A 40 mm pivot pin in a scissor lift has a head at one end and needs a removable stop at the other. The pin's end stands 0.8 mm proud and has a central M10 thread; the button head of its screw is 17.5 mm wide. Some pins end at a boss whose mouth is 45 mm wide. One ends at a lug with a 40.2 mm bore and a notch that reaches 24.1 mm from the axis. When the cart brakes, the frames push sideways on the stop with up to 3 kN. The lift works in dusty halls, and 90 stops are needed a year.

One disc can serve both kinds of pivot if it covers the larger opening. At 50 mm in diameter it overlaps the 45 mm boss mouth all round, and it hides the lug's notch, which ends 0.9 mm inside its rim.

It is turned and parted from C45 bar, with a 10.5 mm hole for the M10 screw. The screw clamps it to the pin's end, not to the boss, so the 0.8 mm of float remains and the joint turns freely.

The flat of the inner face is 49 mm wide. On the ring between 45 and 49 mm, 295 mm2, a push of 3 kN gives 10 MPa. The cap is 10 mm thick under the screw's head, and its outer edge has a broad bevel, 4 mm high and 6 mm wide.

The model, in CadQuery:

```python
"""Rod pin cap."""

import cadquery as cq

CAP_T = 10
ROD_CAP_D = 50


def turned(profile):
    """Revolves (diameter, z) points about Z."""
    points = [(diameter / 2, z) for diameter, z in profile]
    return cq.Workplane("XZ").polyline(points).close().revolve(360, (0, 0), (0, 1))


def cap_profile(d):
    return [(0, 0), (d - 1, 0), (d, 0.5), (d, CAP_T - 4), (d - 12, CAP_T), (0, CAP_T)]


d = ROD_CAP_D

result = turned(cap_profile(d)).cut(cq.Workplane("XY").circle(10.5 / 2).extrude(CAP_T))
```
